Each of an exercise bike's three height-adjustable posts is locked by a spring pin in a screwed body, and this part holds that body in the aluminium frame tube. Distances run from the post's axis, square to it. An inner web of the tube offers a seat at 49 mm. The tube's outer skin lies at 57 mm on two of the tubes and at 75 mm on the third. The body has an M20 x 1.5 thread, 24 mm long, and the underside of its hexagon comes to 82 mm when screwed home. The pin passes up to 1,350 N of rider's weight, across its own axis, to the body. The body is also tightened by hand against the post. Three per bike make 9,000 a year.

The boss has to tie the tube's skin to its inner web, so that the sideways load on the pin is held at two places and doesn't just bend the skin. I make it a plain bush, 31 mm long, from the web's seat at 49 to 80. That takes the whole 24 mm of thread and stays 2 mm short of the hexagon, so the body clamps the post before it can bottom on the boss.

The same length serves all three tubes: it stands 5 mm proud of the deepest and 23 of the others, which leaves an edge for the weld all round.

It is 28 mm across, with 4 mm of wall outside the thread. The material is 6061, which welds to the tube. The bush is drilled and parted off the bar, and tapped only after welding, because the heat would distort a finished thread.

The model, in OpenSCAD:

```openscad
// Pin boss. z runs outward along the pin, from zero at the boss's outer end, 80 mm from the post's axis.

$fn = 96;

wall = 3;
cell = 46;
boss_out = 80;
boss_d = 28;
pin_thread = [20, 1.5];

bore = pin_thread[0];
length = boss_out - cell - wall;
low = cell + wall - boss_out;
eps = 0.01;

module pin_boss() {
    translate([0, 0, low])
        difference() {
            cylinder(d = boss_d, h = length);
            translate([0, 0, -eps])
                cylinder(d = bore, h = length + 2 * eps);
        }
}

pin_boss();
```
